Under the nose of a floor robot, a free-turning fork carries the front roller. Datum: where the swivel axis meets the floor.

- Roller: 20 mm across, 12 mm wide, its axle 10 mm up and 6.5 mm behind the swivel axis. It turns on a 3 x 18 mm steel pin.
- Stem: steel, 4.96 mm, pushed up from the roller's side; its head is 7.6 mm wide and 1 mm high. It turns in a socket above.
- Chassis well, ABS: 19.7 mm radius at 10 mm height, 19.4 mm at its flat roof, 27.5 mm up. The fork bears on this roof.
- Load: 24 N if the robot is set down nose first.
- Sills up to 8 mm arrive from any side and must not stop it.
- Hair and grit; no lubrication later.
- Yearly need: 60,000.

An 8 mm sill meets the 20 mm roller only 2 mm below its axle, so climbing it would take a push of nearly five times the load. I therefore make the fork a bowl: its side slopes at 32 degrees, from 3.5 mm over the floor out to 19 mm radius at 10 mm height. A sill slides under it and reaches the roller.

Acetal suits the job because the fork turns dry against the ABS well. It is injection moulded and parted at the bowl's widest line, where two side pins core the axle holes.

The roller's pocket is 13 mm wide at its roof, for 0.5 mm of play at each side, and its draft opens it to 13.2 mm at the axle. There each cheek grips the pin over 2.4 mm in a 2.94 mm hole. At 24 N the pressure is 24 / (2 x 2.4 x 3) = 1.7 MPa.

A 9.2 mm boss with a 4.88 mm bore grips the stem and bears on the roof.

The part in build123d (millimetres):

```python
"""Caster fork. A bowl whose sloping side rides up on a sill and hands it to the roller."""

import math
from build123d import *

WALL, THIN = 2, 1.8
DRAFT = 0.7
LEAST_DRAFT = 0.6
TRAIL = 6.5
ROLLER = (20, 12)
ROLLER_PLAY = 0.5
ROLLER_PIN = (3, 18)
FORK_R = 19
FORK_FOOT = (8.6, 3.5)
FORK_RIM_Z = 15
FORK_Z = 27.5
FORK_ROOF_Z = ROLLER[0] + 1.2
STEM_D = 5
CUT = Mode.SUBTRACT


def pair(*solids):
    """Features on the right, and their twins on the left."""
    return [*solids, *(solid.mirror(Plane.YZ) for solid in solids)]


def outline(corners):
    """A face through corners (x, y) or (x, y, radius)."""
    with BuildSketch() as sketch:
        add(Face(Wire.make_polygon([c[:2] for c in corners])))
        for radius in {c[2] for c in corners if c[2:] and c[2]}:
            spots = [Vector(c[:2]) for c in corners if c[2:] and c[2] == radius]
            fillet([v for v in sketch.vertices() if any((Vector(v) - s).length < 1e-4 for s in spots)], radius)
    return sketch.face()


def rect(x0, x1, y0, y1, radius=0):
    return outline([(x0, y0, radius), (x1, y0, radius), (x1, y1, radius), (x0, y1, radius)])


def plate(size, at=(0, 0), radius=0, grow=0):
    """A rectangle by its size and middle."""
    x, y = size[0] / 2 + grow, size[1] / 2 + grow
    return rect(at[0] - x, at[0] + x, at[1] - y, at[1] + y, radius)


def slab(face, z0, z1, lean=DRAFT):
    """The face extruded from z0 to z1; its sides draw in by lean degrees on the way."""
    solid = Solid.extrude(Pos(0, 0, z0) * face, (0, 0, z1 - z0))
    if not lean:
        return solid
    sides = [f for f in solid.faces() if abs(f.normal_at().Z) < 0.5]
    return solid.draft(sides, Plane((0, 0, z0), z_dir=(0, 0, math.copysign(1, z1 - z0))), lean)


def spun(profile, at=(0, 0)):
    """A profile of (r, z) corners revolved about an upright axis."""
    return Pos(*at) * Solid.revolve(Plane.XZ * outline(profile), 360, Axis.Z)


def peg(at, d, z0, z1, lean=DRAFT):
    """A round boss or core pin, d across at z0."""
    return spun([(0, z0), (d / 2, z0), (d / 2 - abs(z1 - z0) * math.tan(math.radians(lean)), z1), (0, z1)], at)


def along_x(solid):
    """A feature drawn as (y, z) and extruded along x."""
    return Plane.YZ * solid


def roller_bore(start, end):
    """Tight on the roller's pin in the cheek, and clear through the bowl's wall, for the pin and for a punch."""
    half = ROLLER_PIN[1] / 2
    return along_x(spun([(0, start), (1.47, start), (1.47, half), (1.6, half), (1.6, end), (0, end)], (-TRAIL, ROLLER[0] / 2)))


(foot, low), middle, roof = FORK_FOOT, ROLLER[0] / 2, FORK_ROOF_Z
pocket = plate((ROLLER[1] + 2 * ROLLER_PLAY, ROLLER[0] + 1.4), (0, -TRAIL), 1.5)
with BuildPart() as fork:
    bowl = [(0, low), (foot, low, 4), (FORK_R, middle), (FORK_R - 0.1, FORK_RIM_Z)]
    add(spun([*bowl, (FORK_R - THIN, FORK_RIM_Z), (FORK_R - THIN - 0.1, middle + 1), (foot - 0.5, low + THIN), (0, low + THIN)]))
    housing = slab(plate((ROLLER_PIN[1] + 0.2, ROLLER[0] + 6), (0, -TRAIL), 3), low, roof + WALL)
    add([(housing & spun([*bowl, (FORK_R - 0.25, roof + WALL), (0, roof + WALL)])).solid(), peg((0, 0), STEM_D + 4.2, roof, FORK_Z)])
    add([slab(pocket, roof, low, -LEAST_DRAFT), peg((0, 0), STEM_D - 0.12, roof, FORK_Z, 0), *pair(roller_bore(0, FORK_R))], mode=CUT)

result = fork.part
```
